We need the body of a 65 mm indoor quadcopter, 20,000 a year. It carries everything and shields four 31 mm propellers.

Datum: centre of the craft, z = 0 on the floor.
- Motor axes at x and y = ±22.98 mm. Each motor has three M1.4 threads on a 6.6 mm circle, one facing x = 0. Its screws are 2.8 mm long, and 1.4 mm of that belongs in the motor. Below its mounting face, parts up to 2.6 mm across reach down 1.6 mm; above it the propeller's hub starts at 8.8 mm and the shaft ends at 14.4 mm.
- Controller: M1.2 thread-forming screws on a 25.7 mm square, turned 45 degrees.
- Battery along y, 11.4 mm wide, 6.0 to 6.5 mm thick, swapped by hand.

Shafts included, stay within 90 x 90 x 22 mm. Each motor lifts 0.13 N. The craft weighs 30 g and falls 1.5 m onto hard floors.

The drop brings 0.44 J, so the body should flex. I mould it in one piece in polypropylene, with 0.6 to 1 degree of draft on ducts, bridges, posts and legs, and no slides.

Each duct has a 32 mm bore, 0.5 mm clear of the propeller, and a 0.7 mm wall. Three spokes, 2.5 mm wide, fall from the duct's lower edge to a seat at z = 4. Shafts then end at 18.4 mm and the propellers run inside the band, which spans 10.3 to 16.8 mm. The seat is 1.4 mm thick to suit the screws, with a 4 mm opening for the shaft end.

The battery channel is too wide to lie between the ducts, so it hangs below them. Straps above and stirrups below are staggered, so the mould can open straight. Crowned stirrup floors leave 5.6 mm and spring down to grip every battery thickness.

Four posts, 2.2 mm across with 1.0 mm pilots, take the controller.

The part in CadQuery (millimetres):

```python
"""Frame. One moulding: four ducts, four bridges, four posts, eight legs and the cradle."""

from math import cos, hypot, radians, sqrt, tan
import cadquery as cq

WHEELBASE = 65
OFFSET = WHEELBASE / 2 / sqrt(2)  # of each rotor axis, along x and y
HEIGHT = 17  # to the top of the bridges
DRAFT = 1
RIB_DRAFT = 0.6
EDGE_ROUND = 0.3
DUCT_BORE = 32
DUCT_WALL = 0.7
DUCT_LOW = 10.3
DUCT_TOP = 16.8
LIP_D = 34.6
LIP_EDGE = 0.4  # height of the lip's outer edge
LIP_LAND = 0.3
LIP_ROUND = 0.2
FLARE_HEIGHT = 1.5
SPOKES = 3
SPOKE_WIDTH = 2.5
SPOKE_THICK = 1
SPOKE_LOW = DUCT_LOW + 0.1
SPOKE_BEND = 1.5  # radius of both bends
SPOKE_KNEE = 14.5  # radius at which a spoke starts to fall
SPOKE_FOOT = 5.8  # radius at which it is level again
KNEE_SHIFT = 0.4  # how much further out the underside bends
SPOKE_BLEND = 1
EJECTOR_D = 1.3
EJECTOR_AT = 15.3
EJECTOR_DEPTH = 0.1
SEAT_EJECTOR_D, SEAT_EJECTOR_AT = 1.1, 3.8  # one on each side of each screw hole
SEAT_D = 10
SEAT_TOP = 4
SEAT_THICK = 1.4
SEAT_BLEND = 1.5
SEAT_OPENING = 4
NOTCH_WIDTH = 1.7
NOTCH_REACH = 3.5
MOUNT_CIRCLE = 6.6  # 0603 motor mount: three M1.4
MOUNT_HOLE = 1.6  # ISO 273 medium
BRIDGE_THICK = 1
BRIDGE_HEIGHT = 4
BRIDGE_CROWN = 26.2
BRIDGE_END = (6.5, 25.6)
NOSE_THICK = 1.2
NOSE_HEIGHT = 4.3
NOSE_TIP = 28.7
NOSE_HALF_SPAN = 6.2
NOSE_ROUND = 0.8
POST_AT = 18.2
POST_D = 2.2
POST_TOP = 15.7
POST_ROUND = 0.2
POST_PILOT = 1  # for M1.2 thread-forming screws
POST_PILOT_DEPTH = 4
PAD_D = 3.6
PAD_THICK = 0.8
GUARD_D = 7
GUARD_WALL = 0.8
GUARD_TOP = 13
NUB_D = 1.6  # the round ends of the guard wall
NUB_AT = (GUARD_D - GUARD_WALL) / 2
WEB_FOOT = GUARD_TOP - 0.2
WEB_THICK = 1.2
WEB_AT = 18.4
WEB_SILL = 0.3  # the webs run on across the pad as a low rib
WEB_KNEE = 6.1  # from the post, where a web reaches the lip
WEB_END = 7.5  # inside the duct's wall
RIB_TOP = DUCT_TOP - (LIP_ROUND + LIP_EDGE) / 2  # webs and legs run into the lip here
LUG_WIDTH = 2.9
LUG_TIP = 23.4
CHANNEL_WIDTH = 12
CHANNEL_HEIGHT = 6
STRAP_THICK = 0.7
STRAP_WIDTH = 2.1
STRAP_AT = 5.8
RAIL_TOP = CHANNEL_HEIGHT + 2 * STRAP_THICK
RAIL_HEIGHT = 2.2
RAIL_THICK = 0.9
RAIL_LENGTH = 27.2
STIRRUP_AT = 9.6
STIRRUP_WIDTH = 2.5
STIRRUP_DRAFT = 2.5
STIRRUP_ROUND = 1
CROWN, CROWN_SPAN = 0.4, 6  # in the middle of each stirrup's floor, it squeezes the thinnest cell by this much
RAMP = 27  # degrees, on the edges that the cell's nose meets
RAMP_LAND = 0.25  # left at a stirrup's inner edge
STRAP_RAMP = 0.3  # height
LEG_ANGLES = (32.5, 42)  # from x, about the duct's axis
LEG_THICK = 1.1
LEG_FOOT = 19.2  # radius from the duct's axis at which a leg's slope meets the rail's level
LEG_HEEL = 16.5  # radius of its back at the foot
LEG_ROUND = 1.6
LEG_BLEND = 0.3
EARS = 3
CORNERS = [(sx, sy) for sx in (-1, 1) for sy in (-1, 1)]


def lean(height, angle=DRAFT):
    return height * tan(radians(angle))


def duct_place(sx, sy):
    """A duct's axis, turned so that its first spoke points outward along x."""
    return cq.Location(cq.Vector(sx * OFFSET, sy * OFFSET, 0), cq.Vector(0, 0, 1), 90 - 90 * sx)


def corners_near(radius, within=0.01):
    return lambda edge: abs(hypot(edge.Center().x, edge.Center().y) - radius) < within


def turned(part, angle):
    return part.rotate((0, 0, 0), (0, 0, 1), angle)


def spider():
    """Three spokes and the motor seat: a dished plate with three windows, which ends inside the duct's wall."""
    inner, seat_low, root_top = DUCT_BORE / 2, SEAT_TOP - SEAT_THICK, SPOKE_LOW + SPOKE_THICK
    rim = inner + DUCT_WALL / 4
    dish = (
        cq.Sketch()
        .polygon([(0, seat_low), (SPOKE_FOOT + KNEE_SHIFT, seat_low), (SPOKE_KNEE + KNEE_SHIFT, SPOKE_LOW), (LIP_D, SPOKE_LOW), (LIP_D, root_top),
                  (SPOKE_KNEE, root_top), (SPOKE_FOOT, SEAT_TOP), (0, SEAT_TOP), (0, seat_low)])
        .vertices(cq.selectors.BoxSelector((SEAT_D / 2, 0, -1), (inner, HEIGHT, 1)))
        .fillet(SPOKE_BEND)
    )
    spokes = cq.Workplane().polarArray(SEAT_D / 4 + LIP_D / 2, 0, 360, SPOKES).rect(LIP_D, SPOKE_WIDTH).extrude(HEIGHT)
    windows = (
        cq.Workplane()
        .circle(rim)
        .circle(SEAT_D / 2)
        .extrude(HEIGHT)
        .cut(spokes)
        .edges("|Z").filter(corners_near(SEAT_D / 2)).fillet(SEAT_BLEND)
        .edges("|Z").filter(corners_near(rim)).fillet(SPOKE_BLEND)
    )
    part = (
        cq.Workplane("XZ")
        .placeSketch(dish)
        .revolve(360, (0, 0, 0), (0, 1, 0))
        .cut(windows)
        # The windows' walls are the upright faces inside the rim
        .faces().filter(lambda face: abs(face.normalAt().z) < 0.01 and face.BoundingBox().xlen < LIP_D)
        .edges().filter(lambda edge: abs(edge.tangentAt(0.5).z) < 0.99)
        .fillet(EDGE_ROUND)
        .intersect(cq.Workplane().circle(inner + DUCT_WALL * 0.8).extrude(HEIGHT))
    )
    part = part.cut(cq.Workplane().circle(SEAT_OPENING / 2).extrude(HEIGHT))
    notch = cq.Workplane(origin=(NOTCH_REACH / 2, 0, 0)).slot2D(NOTCH_REACH, NOTCH_WIDTH).extrude(HEIGHT)
    for i in range(SPOKES):
        part = part.cut(turned(notch, i * 360 / SPOKES))
    return (
        part
        .cut(cq.Workplane().polarArray(MOUNT_CIRCLE / 2, 180, 360, EARS).circle(MOUNT_HOLE / 2).extrude(HEIGHT))
        .cut(cq.Workplane(origin=(0, 0, root_top)).polarArray(EJECTOR_AT, 0, 360, SPOKES)
             .circle(EJECTOR_D / 2).extrude(EJECTOR_DEPTH, both=True))
        .cut(cq.Workplane(origin=(0, 0, SEAT_TOP)).polarArray(SEAT_EJECTOR_AT, 90 / EARS, 360, 2 * EARS)
             .circle(SEAT_EJECTOR_D / 2).extrude(EJECTOR_DEPTH, both=True))
    )


def duct():
    """A band with a flared mouth, round its spokes and motor seat."""
    inner, outer, lip, throat = DUCT_BORE / 2, DUCT_BORE / 2 + DUCT_WALL, LIP_D / 2, DUCT_TOP - FLARE_HEIGHT
    flare = lean(throat - DUCT_LOW)
    bore = (
        cq.Workplane("XZ")
        .moveTo(0, DUCT_LOW)
        .lineTo(inner, DUCT_LOW)
        .lineTo(inner + flare, throat)
        .tangentArcPoint((lip - LIP_LAND, DUCT_TOP), relative=False)
        .lineTo(0, DUCT_TOP)
        .close()
        .revolve(360, (0, 0, 0), (0, 1, 0))
    )
    return (
        cq.Workplane("XZ")
        .moveTo(0, DUCT_LOW)
        .lineTo(outer, DUCT_LOW)
        .lineTo(outer + flare, throat)
        .tangentArcPoint((lip, DUCT_TOP - LIP_EDGE), relative=False)
        .lineTo(lip, DUCT_TOP - LIP_ROUND)
        .tangentArcPoint((lip - LIP_ROUND, DUCT_TOP), relative=False)
        .lineTo(0, DUCT_TOP)
        .close()
        .revolve(360, (0, 0, 0), (0, 1, 0))
        .cut(bore)
        .union(spider())
    )


def duct_room():
    """The bore and the inner half of the wall: ribs that run into a duct end here."""
    return (
        cq.Workplane("XZ")
        .polyline([(0, DUCT_LOW), (DUCT_BORE / 2 + DUCT_WALL / 2, DUCT_LOW), (DUCT_BORE / 2 + DUCT_WALL * 0.75, DUCT_TOP - FLARE_HEIGHT),
                   (LIP_D / 2 - LIP_LAND / 2, DUCT_TOP - LIP_EDGE / 2), (LIP_D / 2 - LIP_LAND / 2, DUCT_TOP), (0, DUCT_TOP)])
        .close()
        .revolve(360, (0, 0, 0), (0, 1, 0))
    )


def rib_section(plane, top, low, thick):
    """The section of an upright rib, which narrows downward."""
    foot = thick / 2 - lean(top - low, RIB_DRAFT)
    return plane.polyline([(-foot, low), (foot, low), (thick / 2, top), (-thick / 2, top)]).close()


def strip(pointed, level, thick):
    """The outline of a bridge at one level, with round ends."""
    if pointed:
        x, y = NOSE_HALF_SPAN, NOSE_TIP - NOSE_HALF_SPAN
        radius, sine = NOSE_ROUND, sqrt(0.5)
        centre = NOSE_TIP - NOSE_ROUND * sqrt(2)
    else:
        x, y = BRIDGE_END
        rise = BRIDGE_CROWN - y
        radius = (x**2 + rise**2) / (2 * rise)
        sine = x / radius
        centre = BRIDGE_CROWN - radius
    cosine = sqrt(1 - sine**2)
    dx, dy = thick / 2 * sine, thick / 2 * cosine
    outline = cq.Workplane(origin=(0, 0, level)).moveTo(-x - dx, y + dy)
    for side in (1, -1):  # out along the far edge, back along the near one
        bend = radius + side * thick / 2
        if pointed:
            outline = outline.lineTo(-side * bend * sine, centre + bend * cosine)
        outline = outline.threePointArc((0, centre + bend), (side * bend * sine, centre + bend * cosine))
        if pointed:
            outline = outline.lineTo(side * x + dx, y + side * dy)
        outline = outline.tangentArcPoint((side * x - dx, y - side * dy), relative=False)
    return outline.close().val()


def bridge(pointed):
    """The strip that ties two ducts together, on the +y side: bowed, or pointed for the nose."""
    thick = NOSE_THICK if pointed else BRIDGE_THICK
    height = NOSE_HEIGHT if pointed else BRIDGE_HEIGHT
    top = strip(pointed, HEIGHT, thick)
    foot = strip(pointed, HEIGHT - height, thick - 2 * lean(height, RIB_DRAFT))
    return cq.Workplane(obj=cq.Solid.makeLoft([top, foot])).edges(">Z").fillet(EDGE_ROUND)


def post(with_lug):
    """A controller post on the +y side, with its pad, guard wall and two webs."""
    floor = DUCT_LOW + PAD_THICK
    # Webs, which fall from the lips to the guard wall
    side = [(NUB_AT, floor + WEB_SILL), (NUB_AT, WEB_FOOT), (WEB_KNEE, RIB_TOP), (WEB_KNEE, HEIGHT)]
    webs = (
        rib_section(cq.Workplane("YZ", origin=(0, WEB_AT, 0)), RIB_TOP, DUCT_LOW, WEB_THICK)
        .extrude(WEB_END, both=True)
        .cut(cq.Workplane("XZ").polyline([*side, *[(-x, z) for x, z in side[::-1]]]).close().extrude(WHEELBASE, both=True))
        .cut(duct_room().translate((-OFFSET, OFFSET, 0)))
        .cut(duct_room().translate((OFFSET, OFFSET, 0)))
    )
    # Guard wall round the grommet
    guard = (
        cq.Workplane(origin=(0, POST_AT, DUCT_LOW))
        .circle(GUARD_D / 2)
        .circle(GUARD_D / 2 - GUARD_WALL)
        .extrude(GUARD_TOP - DUCT_LOW)
        .cut(cq.Workplane(origin=(0, WEB_AT - GUARD_D / 2, 0)).rect(2 * GUARD_D, GUARD_D).extrude(HEIGHT))
        .union(cq.Workplane(origin=(0, WEB_AT, DUCT_LOW)).pushPoints([(-NUB_AT, 0), (NUB_AT, 0)])
               .circle(NUB_D / 2).extrude(GUARD_TOP - DUCT_LOW))
    )
    if with_lug:
        guard = guard.cut(cq.Workplane().rect(LUG_WIDTH, WHEELBASE).extrude(HEIGHT))
    # Pad, and the canopy lug of the side posts
    pad = (
        cq.Workplane(origin=(0, POST_AT, DUCT_LOW))
        .moveTo(NUB_AT, 0)
        .threePointArc((0, NUB_AT), (-NUB_AT, 0))
        .close()
        .extrude(PAD_THICK)
        .union(cq.Workplane(origin=(0, POST_AT, DUCT_LOW)).circle(PAD_D / 2).extrude(PAD_THICK))
    )
    if with_lug:
        pad = pad.union(cq.Workplane(origin=(0, (POST_AT + LUG_TIP) / 2, DUCT_LOW))
                        .slot2D(LUG_TIP - POST_AT, LUG_WIDTH, 90).extrude(PAD_THICK))
    # Post with its pilot hole
    half = (
        cq.Sketch()
        .polygon([(0, DUCT_LOW), (POST_D / 2 + 2 * POST_ROUND, DUCT_LOW), (POST_D / 2 + 2 * POST_ROUND, floor), (POST_D / 2, floor),
                  (POST_D / 2 - lean(POST_TOP - floor, RIB_DRAFT), POST_TOP), (0, POST_TOP), (0, DUCT_LOW)])
        .vertices(cq.selectors.BoxSelector((POST_D / 4, DUCT_LOW, -1), (POST_D / 2 + POST_ROUND, HEIGHT, 1)))
        .fillet(POST_ROUND)
    )
    pillar = cq.Workplane("XZ", origin=(0, POST_AT, 0)).placeSketch(half).revolve(360, (0, 0, 0), (0, 1, 0))
    pilot = cq.Solid.makeCone(POST_PILOT / 2 - lean(POST_PILOT_DEPTH, RIB_DRAFT), POST_PILOT / 2, POST_PILOT_DEPTH,
                              cq.Vector(0, POST_AT, POST_TOP - POST_PILOT_DEPTH), cq.Vector(0, 0, 1))
    return webs.union(guard).union(pad).union(pillar).cut(cq.Workplane(obj=pilot))


def leg(angle):
    """A leg from a duct's wall down to the rail, along +x from the duct's axis."""
    low = RAIL_TOP - RAIL_HEIGHT
    reach = (OFFSET - (CHANNEL_WIDTH + RAIL_THICK) / 2) / cos(radians(angle))
    side = (
        cq.Sketch()
        .polygon([(LEG_HEEL, low), (reach, low), (reach, RAIL_TOP), (LEG_FOOT, RAIL_TOP), (LIP_D / 2, RIB_TOP),
                  (DUCT_BORE / 2, RIB_TOP), (DUCT_BORE / 2, DUCT_LOW + DUCT_WALL), (DUCT_BORE / 2 + DUCT_WALL / 2, DUCT_LOW), (LEG_HEEL, low)])
        .vertices(cq.selectors.NearestToPointSelector((LEG_HEEL, low, 0)))
        .fillet(LEG_ROUND)
        .reset()
        .vertices(cq.selectors.NearestToPointSelector((LEG_FOOT, RAIL_TOP, 0)))
        .fillet(LEG_BLEND)
    )
    return (
        cq.Workplane("XZ")
        .placeSketch(side)
        .extrude(LEG_THICK, both=True)
        .intersect(rib_section(cq.Workplane("YZ"), RIB_TOP, low, LEG_THICK).extrude(reach))
        .cut(duct_room())
    )


def stirrup():
    """A U under the rails, which carries the cell. Its floor is crowned, with a long ramp on the inner side (-y) and a chamfer on the outer."""
    rail_low, edge, crest = RAIL_TOP - RAIL_HEIGHT, STIRRUP_WIDTH / 2, STRAP_THICK + CROWN
    corners = [(half - lean(rail_low - z, STIRRUP_DRAFT), z) for half, z in (
        (CHANNEL_WIDTH / 2 + RAIL_THICK, 0), (CHANNEL_WIDTH / 2 + RAIL_THICK, rail_low), (CHANNEL_WIDTH / 2, rail_low), (CHANNEL_WIDTH / 2, STRAP_THICK))]
    hoop = (
        cq.Sketch()
        .polygon([*corners, *[(-x, z) for x, z in corners[::-1]], corners[0]])
        .vertices(cq.selectors.BoxSelector((-CHANNEL_WIDTH, STRAP_THICK / 2, -1), (CHANNEL_WIDTH, 2 * STRAP_THICK, 1)))
        .fillet(STIRRUP_ROUND - STRAP_THICK)
        .reset()
        .vertices("<Y")
        .fillet(STIRRUP_ROUND)
    )
    crown = (
        cq.Workplane("XZ")
        .moveTo(-CROWN_SPAN / 2, STRAP_THICK)
        .threePointArc((0, crest), (CROWN_SPAN / 2, STRAP_THICK))
        .close()
        .extrude(STIRRUP_WIDTH, both=True)
    )
    part = (
        cq.Workplane("XZ")
        .placeSketch(hoop)
        .extrude(STIRRUP_WIDTH, both=True)
        .union(crown)
        .intersect(rib_section(cq.Workplane("YZ"), rail_low, 0, STIRRUP_WIDTH).extrude(CHANNEL_WIDTH, both=True))
    )
    for ramp in (
        [(-edge, RAMP_LAND), (edge, RAMP_LAND + lean(STIRRUP_WIDTH, RAMP)), (-edge, rail_low)],
        [(edge, crest - edge / 2), (edge, crest + edge / 2), (0, crest + edge / 2)],
    ):
        part = part.cut(cq.Workplane("YZ").polyline(ramp).close().extrude(corners[-1][0] - (STIRRUP_ROUND - STRAP_THICK), both=True))
    return part


def cradle():
    """Two rails, with straps over the cell and stirrups under it, staggered for a mould without slides."""
    edge, under = STRAP_WIDTH / 2, RAIL_TOP - STRAP_THICK
    hanger = stirrup().translate((0, STIRRUP_AT, 0))
    rails = (
        cq.Workplane(origin=(0, 0, RAIL_TOP - RAIL_HEIGHT))
        .rarray(CHANNEL_WIDTH + RAIL_THICK, 1, 2, 1)
        .rect(RAIL_THICK, RAIL_LENGTH)
        .extrude(RAIL_HEIGHT)
    )
    # Straps, rounded into the rails, with a ramp under each edge
    straps = cq.Workplane(origin=(0, 0, under)).rarray(1, 2 * STRAP_AT, 1, 2).rect(CHANNEL_WIDTH, STRAP_WIDTH).extrude(STRAP_THICK)
    part = (
        rails
        .union(straps)
        .union(hanger)
        .union(turned(hanger, 180))
        .edges("|Y").filter(lambda line: abs(line.Center().z - under) < 0.01)
        .fillet(EDGE_ROUND)
    )
    for y in (-STRAP_AT, STRAP_AT):
        for side in (-1, 1):
            part = part.cut(
                cq.Workplane("YZ", origin=(0, y, 0))
                .polyline([(side * (edge - lean(STRAP_RAMP, 90 - RAMP)), under), (side * edge, under), (side * edge, under + STRAP_RAMP)])
                .close()
                .extrude(CHANNEL_WIDTH / 2 - EDGE_ROUND, both=True)
            )
    return part


frame = cq.Workplane()
ring = duct().val()
for corner in CORNERS:
    frame = frame.union(cq.Workplane(obj=ring.moved(duct_place(*corner))))
bow = bridge(pointed=False)
for angle in (-90, 0, 90):
    frame = frame.union(turned(bow, angle))
frame = frame.union(turned(bridge(pointed=True), 180))
plain_post, lug_post = post(with_lug=False), post(with_lug=True)
for angle in (0, 180):
    frame = frame.union(turned(plain_post, angle))
for angle in (90, 270):
    frame = frame.union(turned(lug_post, angle))
for angle in LEG_ANGLES:
    strut = leg(angle)
    for sx, sy in CORNERS:
        frame = frame.union(turned(strut, 90 + 90 * sx + sx * sy * angle).translate((sx * OFFSET, sy * OFFSET, 0)))
frame = frame.union(cradle())

result = frame
```
